The back of a machine base needs closing, and most outside connections go through it. Make 400 a year, for indoor use.

Datum: bench, below the middle of the outer face; x right as seen from the front, y rearward. The opening is 400 wide, from z = 35 to 155. Columns behind it have M4 threads at x = ±184, z = 60 and 125.

The deck's underside is at z = 155. It needs support and M3 threads at x = ±78, y = -8, and a cover block needs M4 threads at x = ±45, y = -9. Other bars fill the space under the deck beyond x = ±146.

Connections (x, z): C14 inlet (-130, 80), cut-out 27.5 x 32, M3 at ±20; 9-pin D-sub (70, 112); 12 mm pedal socket (70, 70); 14 mm air fitting (120, 70); two M4 earth studs (-95, 54) and (-55, 54). A 60 mm fan, holes 50 square, blows out at (-70, 105). Leads get pulled by hand.

One 2 mm DC01 steel sheet covers the opening and carries the sockets without stiffeners. The sockets' cut-outs are laser work, so their number costs little.

The top edge is bent forward into a ledge, 16 deep overall, which lies under the deck. The ledge ends at x = ±142 and so clears the bars by 4. A slit at each end lets the bend stop cleanly. Sheet of 2 mm is too thin for good threads, so clinch nuts in the ledge and at the inlet take the M3 and M4 screws.

The fan needs no separate guard. Seven slots, 4 wide at 7 pitch, keep fingers out and leave about 1,300 mm² open. That is less than the fan's own duct, so some flow is given up.

The panel is powder-coated. The spots round nuts and earth studs stay bare, which gives the studs metal contact.

The part in build123d (millimetres):

```python
"""Rear panel. Origin: under the middle of its outer face, on the bench."""

import math
from build123d import *

WIDTH, DEPTH = 400, 500
REAR = DEPTH / 2
BASE_LOW, BASE_TOP = 35, 155
SHELL = 2
RELIEF = 1  # how far the slits beside the ledge run below its bend
LEDGE = 14
REAR_LEDGE = 142
DSUB_JACKS, DSUB_CUT = 25, (18.8, 11)  # D-sub DE-9 to IEC 60807-3
INLET_AT, EARTH_AT, BOND_AT, FAN_AT = (-130, 80), (-95, 54), (-55, 54), (-70, 105)  # x and z on the rear panel
PEDAL_AT, SERIAL_AT, AIR_AT = (70, 70), (70, 112), (120, 70)
PEDAL_HOLE, AIR_HOLE = 12.2, 14.2
REAR_SCREWS_Z = (60, 125)
DECK_REAR_SCREWS = [(s * 78, 242) for s in (-1, 1)]
HOUSING_SCREW_X = 184
Y_BLOCK_T = 18
Y_BLOCK_SCREWS = 45
CLEAR = {3: 3.4, 4: 4.5, 5: 5.5, 8: 9}  # ISO 273, medium
CLINCH = {3: (4.2, 6.3, 1.5), 4: (5.4, 7.9, 2)}  # self-clinching nuts: hole, body, height
IEC_INLET_CUT_W = 27.5  # cut-out width
IEC_INLET_CUT_H = 32  # cut-out height
IEC_INLET_CUT_R = 2  # largest corner radius of the cut-out
IEC_INLET_SCREWS = [-20, 20]  # screws from the middle, along x
FAN_P = 50  # pitch of the four screw holes
FAN_BORE = 57  # air duct's inner diameter


def on(point, way=(0, 0, 1), x=None):
    """The place at a point whose z points the given way."""
    return Location(Plane(origin=point, z_dir=way, x_dir=x))


UP = (0, 0, 1)
LEFT = (-1, 0, 0)
BACK = (0, 1, 0)
FORE = (0, -1, 0)
HIGH = (Align.CENTER, Align.CENTER, Align.MAX)
CUT = Mode.SUBTRACT


def corners(a, b):
    return [(i * a / 2, j * b / 2) for i in (-1, 1) for j in (-1, 1)]


def block(xs, ys, zs, mode=Mode.ADD):
    with Locations((sum(xs) / 2, sum(ys) / 2, sum(zs) / 2)):
        Box(abs(xs[1] - xs[0]), abs(ys[1] - ys[0]), abs(zs[1] - zs[0]), mode=mode)


def about(size):
    return -size / 2, size / 2


def holes(points, way, d, depth):
    """Holes from the face that looks the given way. None is tapped: those of 4 mm take earth studs, which are pressed in."""
    with Locations(*[on(p, way) for p in points]):
        Cylinder(d / 2, depth, align=HIGH, mode=CUT)


def pocket(place, long, wide, r, depth):
    """A pocket or window with round corners, sunk from the place; a slot if r is half its width."""
    with BuildSketch(Plane(place)) as outline:
        SlotOverall(long, wide) if r == wide / 2 else RectangleRounded(long, wide, r)
    extrude(outline.sketch, amount=-depth, mode=CUT)


def flange(start, end, out, up, reach, t, r=None, angle=90):
    """A bend and the leg after it. It begins on the line from start to end on the sheet's inner face, which runs on toward out, and folds toward up."""
    r, a, along = r or t, math.radians(angle), Vector(end) - Vector(start)

    def at(radius, turn, on_by=0):
        return radius * math.sin(turn) + on_by * math.cos(turn), r - radius * math.cos(turn) + on_by * math.sin(turn)

    with BuildSketch(Plane(origin=start, x_dir=out, z_dir=Vector(out).cross(Vector(up)))) as section:
        with BuildLine():
            ThreePointArc(at(r, 0), at(r, a / 2), at(r, a))
            ThreePointArc(at(r + t, 0), at(r + t, a / 2), at(r + t, a))
            Line(at(r, 0), at(r + t, 0))
            Polyline(at(r, a), at(r, a, reach), at(r + t, a, reach), at(r + t, a))
        make_face()
    extrude(section.sketch, amount=along.length, dir=along.normalized())


def dsub_cutout(place):
    pocket(place, *DSUB_CUT, 1.5, SHELL)
    with Locations(place):
        holes([(s * DSUB_JACKS / 2, 0, 0) for s in (-1, 1)], UP, 3.1, SHELL)


ledge_z = BASE_TOP - 2 * SHELL

def at(point):
    return on((point[0], 0, point[1]), BACK, LEFT)

with BuildPart() as part:
    block(about(WIDTH), (-SHELL, 0), (BASE_LOW, BASE_TOP))
    block(about(2 * REAR_LEDGE), (-SHELL, 0), (ledge_z, BASE_TOP), CUT)
    for s in (-1, 1):
        block((s * REAR_LEDGE, s * (REAR_LEDGE + SHELL)), (-SHELL, 0), (ledge_z - RELIEF, BASE_TOP), CUT)
    flange((-REAR_LEDGE, -SHELL, ledge_z), (REAR_LEDGE, -SHELL, ledge_z), UP, FORE, LEDGE + 2 - 2 * SHELL, SHELL)
    holes([(x, y - REAR, BASE_TOP) for x, y in DECK_REAR_SCREWS], UP, CLINCH[3][0], SHELL)
    holes([(s * Y_BLOCK_SCREWS, -Y_BLOCK_T / 2, BASE_TOP) for s in (-1, 1)], UP, CLINCH[4][0], SHELL)
    holes([(s * HOUSING_SCREW_X, 0, z) for s in (-1, 1) for z in REAR_SCREWS_Z] + [(FAN_AT[0] + a, 0, FAN_AT[1] + b) for a, b in corners(FAN_P, FAN_P)], BACK, CLEAR[4], SHELL)
    for k in range(-3, 4):  # the fan's grille
        pocket(at((FAN_AT[0], FAN_AT[1] + 7 * k)), 2 * round(math.sqrt((FAN_BORE / 2) ** 2 - (7 * k) ** 2) - 1), 4, 2, SHELL)
    pocket(at(INLET_AT), IEC_INLET_CUT_W, IEC_INLET_CUT_H, IEC_INLET_CUT_R, SHELL)
    holes([(INLET_AT[0] + x, 0, INLET_AT[1]) for x in IEC_INLET_SCREWS], BACK, CLINCH[3][0], SHELL)
    dsub_cutout(at(SERIAL_AT))
    for (x, z), d in ((EARTH_AT, 4), (BOND_AT, 4), (PEDAL_AT, PEDAL_HOLE), (AIR_AT, AIR_HOLE)):
        holes([(x, 0, z)], BACK, d, SHELL)

result = part.part
```
